Toes must not reach a mower's blades from the side, so one part on each side screens a blade circle of 90 mm radius that works 20 to 60 mm above the ground. Heights are from the ground and radii from the blade spindle: the chassis floor above is flat at 88 mm with 2.3 mm pilot holes at radius 95, 22° to either side of the sideways direction; a blade shield of 97 mm radius moves up and down inside; the drive wheel's inner face is 139 mm out to the side, and a caster sweeps to within 78 mm ahead of the spindle. Outside the guard the mower's floating cover hangs down to 29 mm above the ground, 175 mm out to the side, and gives 5 mm when pushed. It lives in wet grass, must stay 30 mm clear of the ground, and may ground on a stone with the mower's whole 78 N; 100,000 a year.

The guard is an arc round the spindle with a stepped section, moulded in glass-filled polypropylene, which is stiff and doesn't mind wet grass. The walls are about 3.5 mm thick.

A flange lies under the floor and takes two screws. From it a wall drops at 101 to 103 mm radius, at least 4 mm outside the moving shield, down to 34 mm above the ground. There it turns outward into a skid whose outer edge rises 8 mm, so it rides up over bumps as the mower turns. Its ends are square; straight ahead, the cover hangs 5 mm lower and meets a bump first. At cuts below 34 mm the blades are lower than the skid, and the cover must keep toes out: its edge is 85 mm from the blade circle, or 80 mm when pushed in, and 80 mm is the usual distance for toes at a slot of up to 35 mm. The skid ends at 135 mm, 4 mm short of the wheel, and the piece is 136 mm long, which clears the caster.

Grounding with 78 N at the skid's edge, 28 mm outside the wall, gives 2.2 N m. Spread over the length, the skid alone would see about 8 MPa. But a stone bears on one spot, and a strip 17 mm wide, the pitch of the gussets at the wall, would see about 65 MPa there by itself, too near the plastic's strength. So seven gussets between wall and skid carry the load to within 9 mm of the edge; beyond their tips a strip 20 mm wide sees about 17 MPa, which it bears easily.

The model, in CadQuery:

```python
"""Blade guard. One each side keeps toes from the blades; it is drawn round +x."""

import math
import cadquery as cq


def polar(r, degrees, centre=(0, 0)):
    return centre[0] + r * math.cos(math.radians(degrees)), centre[1] + r * math.sin(math.radians(degrees))


WALL = 3.5  # large mouldings
COVE = WALL / 2
SIDES = (-1, 1)
SMALL_CLEAR = 3.2
FLOOR_Z = 88
GUARD_R, GUARD_Z, GUARD_SCREWS = (89, 101, 135), 34, [polar(95, s * 22) for s in SIDES]


def gusset(r, low, high):
    """A web that stands out along +x from radius r; each level is its height, reach and thickness."""
    (z0, reach0, t0), (z1, reach1, t1) = low, high
    return (
        cq.Workplane("XY", origin=(0, 0, z0))
        .moveTo((r + reach0) / 2, 0)
        .rect(reach0 - r, t0)
        .workplane(offset=z1 - z0)
        .moveTo((r + reach1) / 2, 0)
        .rect(reach1 - r, t1)
        .loft(ruled=True)
    )


def guard_line(inset):
    """The guard's underside, or the face that lies so far above it."""
    flange, wall, skid = GUARD_R
    return [
        (flange, FLOOR_Z - WALL + inset),
        (wall + inset, FLOOR_Z - WALL + inset),
        (wall + 2 + inset, GUARD_Z + inset),
        (skid - 8 - 0.4 * inset, GUARD_Z + inset),
        (skid, GUARD_Z + 8 + 0.8 * inset),
    ]


under, over = guard_line(0), guard_line(WALL)
section = (
    cq.Sketch()
    .polygon(under + over[::-1] + under[:1])
    .vertices("not (<X or >X)")
    .fillet(COVE)
    .reset()
)
guard = cq.Workplane("XZ").placeSketch(section).revolve(360, (0, 0, 0), (0, 1, 0))

web = gusset(GUARD_R[1] + 2.5, (GUARD_Z + 2, GUARD_R[2] - 9, 2.6), (FLOOR_Z - 12, GUARD_R[1] + 6, 1.8))
for a in range(-27, 28, 9):
    guard = guard.union(web.rotate((0, 0, 0), (0, 0, 1), a))

block = cq.Workplane("XY", origin=(75, 0, GUARD_Z)).rect(150, 136).extrude(FLOOR_Z - GUARD_Z, taper=1)
screws = (
    cq.Workplane("XY", origin=(0, 0, FLOOR_Z - WALL))
    .pushPoints(GUARD_SCREWS)
    .circle(SMALL_CLEAR / 2)
    .extrude(WALL)
)

result = guard.intersect(block).cut(screws)
```
